An idler gear bridges the distance between two acetal gears in the drive of a robot vacuum's brush roller. One per robot, 500,000 a year.
- Axis: a fixed steel pin of 2 mm. It stands in a boss 4.8 mm across whose end is at z 3.8 mm from the motor's face. The cover lies at z 12.8, with a ring groove 0.6 deep between radii 2.5 and 4.4.
- On one side, at 12.25 mm: a pinion of module 0.7, 13 teeth, shift +0.3, z 7.3 to 12.55. Under it is a wheel of radius 9.6, z 4.4 to 7.3, which must pass freely.
- On the other side, at 17.15 mm: a gear of module 0.7, 27 teeth, shift +0.3, z 7.2 to 12.2.
- Tooth force up to 12.7 N in each mesh, at about 1,500 rpm.
- Greased for life.

Both distances ask for the same wheel: 2 × 12.25 / 0.7 − 13 = 22 and 2 × 17.15 / 0.7 − 27 = 22 teeth, with a shift of −0.3. PA6 avoids running acetal on acetal.

The teeth lie at z 7.9 to 12.2, above the neighbouring wheel. Only a slim hub, 4.8 mm across, goes down past that wheel to z 4, with 0.25 mm between them. It gives the bore a length of 8.55 mm. That matters because the two tooth forces add up to 25 N on the pin, and they act near the upper end.

Solid from bore to teeth, the gear would be 4.3 mm thick and would sink and distort as it cools. A ring recess, 2.4 mm deep, leaves about 2 mm under the teeth. One small bridge crosses it, so that plastic flows from the gate at the hub straight to the rim. The gate's stub turns in the cover's groove.

CAD program (CadQuery, mm):

```python
"""Roller idler."""

import math
import cadquery as cq

SHIFT, BACKLASH = 0.3, 0.12  # profile shift; modules off each tooth
GEAR_BORE = 2.15
GEAR_ENDS = (2.25, 12.55)
GEAR_FOOT = 4
ROLLER_STAGES = ((0.5, 12, 37), (0.7, 13, 22), (0.7, 22, 27))  # 6.4 to 1


def sin(degrees):
    return math.sin(math.radians(degrees))


def cos(degrees):
    return math.cos(math.radians(degrees))


def tan(degrees):
    return math.tan(math.radians(degrees))


def polar(r, degrees, about=(0, 0)):
    return about[0] + r * cos(degrees), about[1] + r * sin(degrees)


def disc(d, z0, z1):
    return cq.Workplane("XY", origin=(0, 0, z0)).circle(d / 2).extrude(z1 - z0)


def spur(module, teeth, shift, z0, z1):
    """Involute teeth of 20 degrees, each flank as one arc; a tooth points along +x."""
    pitch = module * teeth / 2
    base, tip, root = pitch * cos(20), pitch + module * (1 + shift), pitch - module * (1.25 - shift)

    def involute(r):
        a = math.acos(base / max(r, base))
        return math.degrees(math.tan(a) - a)

    def half(r):
        return math.degrees((math.pi / 2 + 2 * shift * tan(20) - BACKLASH) / teeth) + involute(pitch) - involute(r)

    foot = base  # the base circle lies outside the root circle
    middle = (foot + tip) / 2
    outline = cq.Workplane("XY", origin=(0, 0, z0))
    for k in range(teeth):
        a = 360 * k / teeth
        start = polar(root, a - half(root))
        outline = outline.lineTo(*start) if k else outline.moveTo(*start)
        outline = (
            outline.lineTo(*polar(foot, a - half(foot)))
            .threePointArc(polar(middle, a - half(middle)), polar(tip, a - half(tip)))
            .lineTo(*polar(tip, a + half(tip)))
            .threePointArc(polar(middle, a + half(middle)), polar(foot, a + half(foot)))
            .lineTo(*polar(root, a + half(root)))
        )
    return outline.close().extrude(z1 - z0)


GATE_R = 3.4


def gate_lobe(hub_d, r, z0, z1):
    """It takes the mould's gate off a hub's running face."""
    ra, rb, b = hub_d / 2 - 0.2, 0.9, (r, 0)
    open_ = math.degrees(math.acos((ra - rb) / r))
    return (
        cq.Workplane("XY", origin=(0, 0, z0))
        .moveTo(*polar(ra, open_))
        .threePointArc((-ra, 0), polar(ra, -open_))
        .lineTo(*polar(rb, -open_, b))
        .threePointArc((r + rb, 0), polar(rb, open_, b))
        .close()
        .extrude(z1 - z0)
    )


module, _, teeth = ROLLER_STAGES[1]

# A wheel which runs on a steel pin
gear = (
    spur(module, teeth, -SHIFT, 7.9, 12.2)
    .union(disc(4.8, GEAR_FOOT, GEAR_ENDS[1]))
    .union(gate_lobe(4.8, GATE_R, 12.2, GEAR_ENDS[1]))
    .cut(disc(GEAR_BORE, *GEAR_ENDS))
)

recess = (
    disc(9, 9.8, 12.2)
    .cut(disc(4.8, 9.8, 12.2))
    .cut(gate_lobe(4.8, GATE_R, 9.8, 12.2))
    .cut(cq.Workplane("XY").box(5 - GATE_R, 1.8, 2.4, centered=(False, True, False)).translate((GATE_R, 0, 9.8)))
)

result = gear.cut(recess)
```
